- Job: hold the three air inlets at the rear of a robot's cast base.
- Datum: a point on the base's flat, upright rear face; sizes are across and up or down from it.
- The face has four M6 threads at ±155 mm across and ±104 mm up and down.
- Three 42 mm openings in the face lie 20 mm below the datum, at −60, 0 and +60 mm across.
- Each opening takes one bulkhead coupling with an M16 × 1.5 thread, 14 mm long. Its lock nut is 8 mm thick and 24 mm across flats.
- Flat room: 192 mm to each side, 125 mm up to a connector box, 129 mm down.
- Loads: tightening the couplings and tugs on the hoses; air at up to 10 bar.
- Weld spatter and water spray.
- 600 a year.

The panel has to bridge three 42 mm openings and stay flat while couplings are tightened. I choose 4 mm mild steel S235. With the 8 mm nut this uses 12 mm of the coupling's 14 mm thread, so the nut is fully engaged.

The plate is 340 × 238 mm, which leaves 15 mm from each fixing hole's centre to the edges and stays inside the flat room. Fixing holes are 6.6 mm for M6. The coupling holes are 16.5 mm, so each nut bears on steel all round, inside the larger opening behind.

A flat outline with seven round holes needs only laser cutting, with no tool to pay for at 600 a year. Corners are rounded to 6 mm. Paint protects it from spray.

The model, in CadQuery:

```python
"""Base panel. The origin is the datum on the base's face; y points down, and z out of the face."""

import cadquery as cq

CLEAR = {3: 3.4, 4: 4.5, 5: 5.5, 6: 6.6, 8: 9, 10: 11, 12: 13.5, 14: 15.5, 16: 17.5}

PANEL_W = 340
PANEL_H = 238
PANEL_SCREWS = (310, 208)
PANEL_PORTS = [(-60, 20), (0, 20), (60, 20)]
PLUG_M = 16
PANEL_T = 4

result = (
    cq.Workplane("XY")
    .box(PANEL_W, PANEL_H, PANEL_T, centered=(True, True, False))
    .edges("|Z")
    .fillet(6)
    .faces(">Z")
    .workplane(origin=(0, 0, PANEL_T))
    .rarray(*PANEL_SCREWS, 2, 2)
    .hole(CLEAR[6])
    .pushPoints(PANEL_PORTS)
    .hole(PLUG_M + 0.5)
)
```
